The operator's controls sit in a console across the front of a benchtop machine 420 mm wide and 110 mm high, closed at each end by a 1.5 mm plate; measure from the centre of its rear face at the underside. Behind it a cross member offers M4 screws at height 91.5, 110 mm left, centre and 110 right, and below it a 3 mm floor plate reaches 21.4 forward, flush underneath, with M4 screws at the same three places, 11 forward, while leads must pass to the rear below height 84. An M4 screw holds an earth lead's ring terminal to the rear face, 120 right at height 16. It holds three 19 mm push buttons and a 16 mm emergency stop with a 30 mm head, up to 37 deep behind the panel and struck with 100 N, a rocker switch for 230 V mains and a cut-out of 28.7 x 22, and a nine-pin socket for one of 19.5 x 11 with screws 25 apart, all within 80 mm of the rear face; 400 a year.

One section does the whole job, so this is a 6063-T6 extrusion, 417 mm long, with its panel openings milled afterwards.

The buttons go on a slope of 38 degrees that faces a seated operator. It is 57 mm long and 3 mm thick. With 100 N on the stop, taken as a strip across the slope less its 16.2 mm hole, the stress is about 23 MPa.

The rocker and the socket sit on an upright apron, set back 15 mm from the nose above. The rocker stands out 6 mm, so a tall box pushed along the bench meets the nose first.

At the rear, flanges 5 mm thick take the cross member's screws above and the earth screw below. Between heights 31 and 80 the back is open for the leads. A rebate 22 mm deep receives the floor plate. Five screw ports run through the section and are tapped at both ends for the end plates.

The model, in CadQuery:

```python
"""Console."""

import math
import cadquery as cq

PLAY = 0.2  # on the diameter of the holes for the buttons and the emergency stop
SHEET = 1.5
BASE_W = 420
BASE_H = 110
CROSS_T = 15
CROSS_Z = 84
PAN_T = 3
PAN_NOSE = 22
CONSOLE = ((0, 0), (0, BASE_H), (-25, BASE_H), (-70, 75), (-70, 55), (-55, 43), (-55, 0))
CONSOLE_R, CONSOLE_WALL, CONSOLE_FLANGE = 5, 3, 5  # wall and flanges
CONSOLE_L, APRON_Y = BASE_W - 2 * SHEET, CONSOLE[-1][0]
CONSOLE_PORTS = ((-24, 103, -90), (-8, 84, 180), (-64, 64, 0), (-8, 27, 180), (-49, 5.5, 0))  # y, z, the way it opens
CONSOLE_OPENING = (31, 80)
CONSOLE_SCREW_XS = (-110, 0, 110)
SLOPE = math.atan2(CONSOLE[2][1] - CONSOLE[3][1], CONSOLE[2][0] - CONSOLE[3][0])
BUTTON_DOWN = 24  # along the slope, from its top
BUTTON_XS, STOP_X = (10, 57, 151), 104  # glue, reset, start; emergency stop
BUTTON_D, STOP_D = 19, 16
ROCKER_AT, ROCKER_CUT, CUT_R = (135, 20.5), (28.7, 22), 1.6  # panel cut-out of a KCD4 rocker
ROCKER_RELIEF_D, ROCKER_RELIEF_IN = 2.5, 0.7  # frees its square corners, under its rim
PENDANT_SOCKET_AT, DSUB_CUT, DSUB_PITCH = (-141, 17), (19.5, 11), 25  # nine-pin D-sub
CONSOLE_BOND_AT = (120, 16)
CORE = {3: 2.5, 4: 3.3, 5: 4.2, 6: 5}
PORT_WALL, PORT_SLIT, PORT_THREAD = 1.75, 70, 12  # screw ports of the extrusions
CONSOLE_WINDOWS = ((ROCKER_AT, ROCKER_CUT), (PENDANT_SOCKET_AT, DSUB_CUT))


def section(y=0, z=0, turn=0):
    """A workplane in y and z at the left end of the console."""
    a = math.radians(turn)
    return cq.Workplane(cq.Plane(origin=(-CONSOLE_L / 2, y, z), xDir=(0, math.cos(a), math.sin(a)), normal=(1, 0, 0)))


def bar(y0, y1, z0, z1):
    return section((y0 + y1) / 2, (z0 + z1) / 2).rect(y1 - y0, z1 - z0).extrude(CONSOLE_L)


def polar(r, degrees):
    return r * math.cos(math.radians(degrees)), r * math.sin(math.radians(degrees))


def screw_port(y, z, size, opens):
    """A C-shaped port at the tap's core size, on a lug that reaches back into the wall."""
    r, core, half = size / 2 + PORT_WALL, CORE[size] / 2, PORT_SLIT / 2
    middle = (90 + half) / 2
    return (
        section(y, z, opens)
        .moveTo(-r - 0.5, -r)
        .lineTo(0, -r)
        .threePointArc(polar(r, -middle), polar(r, -half))
        .lineTo(*polar(core, -half))
        .threePointArc((-core, 0), polar(core, half))
        .lineTo(*polar(r, half))
        .threePointArc(polar(r, middle), (0, r))
        .lineTo(-r - 0.5, r)
        .close()
        .extrude(CONSOLE_L)
    )


# extrusion
console = (
    section().polyline(CONSOLE).close().extrude(CONSOLE_L)
    .edges("|X").filter(lambda e: e.Center().y < -20 and e.Center().z > 50).fillet(CONSOLE_R)
    .edges("|X").filter(lambda e: abs(e.Center().y - APRON_Y) < 0.01 and e.Center().z < 44).fillet(1.5)
)
bare = section().polyline(CONSOLE).close().offset2D(-CONSOLE_WALL, "intersection").extrude(CONSOLE_L)
console = (
    console.cut(bare)
    .union(bar(-CONSOLE_FLANGE, 0, 1, BASE_H - 1))
    .cut(bar(-CONSOLE_FLANGE, 0, *CONSOLE_OPENING))
    .union(bar(-PAN_NOSE - CONSOLE_WALL, 0, 1, PAN_T + CONSOLE_FLANGE))
    .cut(bar(-PAN_NOSE, 0, 0, PAN_T))  # rebate for the pan
)
for y, z, opens in CONSOLE_PORTS:
    console = console.union(screw_port(y, z, 3, opens))
# the top port's lug runs up into the wall
top_y, top_z = CONSOLE_PORTS[0][:2]
port_r = 3 / 2 + PORT_WALL
console = console.union(bar(top_y - port_r, top_y + port_r, top_z + 3, BASE_H - CONSOLE_WALL))

# windows in the apron
for (x, z), size in CONSOLE_WINDOWS:
    window = (
        cq.Workplane("XZ", origin=(x, APRON_Y, z))
        .rect(*size)
        .extrude(-CONSOLE_WALL)
        .edges("|Y")
        .fillet(CUT_R)
    )
    console = console.cut(window)

# buttons and emergency stop
slope = cq.Plane(
    origin=(0, CONSOLE[2][0] - BUTTON_DOWN * math.cos(SLOPE), CONSOLE[2][1] - BUTTON_DOWN * math.sin(SLOPE)),
    xDir=(1, 0, 0),
    normal=(0, -math.sin(SLOPE), math.cos(SLOPE)),
)
buttons = cq.Workplane(slope).pushPoints([(x, 0) for x in BUTTON_XS]).circle((BUTTON_D + PLAY) / 2).extrude(-CONSOLE_WALL)
stop = cq.Workplane(slope).center(STOP_X, 0).circle((STOP_D + PLAY) / 2).extrude(-CONSOLE_WALL)
console = console.cut(buttons).cut(stop)

# holes in the apron
reliefs = (
    cq.Workplane("XZ", origin=(ROCKER_AT[0], APRON_Y, ROCKER_AT[1]))
    .rarray(*[size - 2 * ROCKER_RELIEF_IN for size in ROCKER_CUT], 2, 2)
    .circle(ROCKER_RELIEF_D / 2)
    .extrude(-CONSOLE_WALL)
)
socket_screws = (
    cq.Workplane("XZ", origin=(PENDANT_SOCKET_AT[0], APRON_Y, PENDANT_SOCKET_AT[1]))
    .pushPoints([(-DSUB_PITCH / 2, 0), (DSUB_PITCH / 2, 0)])
    .circle(3 / 2)
    .extrude(-CONSOLE_WALL)
)
console = console.cut(reliefs).cut(socket_screws)

# M4 threads in the flanges, one of them for earth
back_screws = (
    cq.Workplane("XZ")
    .pushPoints([CONSOLE_BOND_AT] + [(x, CROSS_Z + CROSS_T / 2) for x in CONSOLE_SCREW_XS])
    .circle(4 / 2)
    .extrude(CONSOLE_FLANGE)
)
pan_screws = (
    cq.Workplane("XY", origin=(0, -PAN_NOSE / 2, PAN_T))
    .pushPoints([(x, 0) for x in CONSOLE_SCREW_XS])
    .circle(4 / 2)
    .extrude(CONSOLE_FLANGE)
)
console = console.cut(back_screws).cut(pan_screws)

# threads in both ends of the screw ports
for x, depth in ((-CONSOLE_L / 2, PORT_THREAD), (CONSOLE_L / 2, -PORT_THREAD)):
    threads = (
        cq.Workplane("YZ", origin=(x, 0, 0))
        .pushPoints([port[:2] for port in CONSOLE_PORTS])
        .circle(3 / 2)
        .extrude(depth)
    )
    console = console.cut(threads)

result = console
```
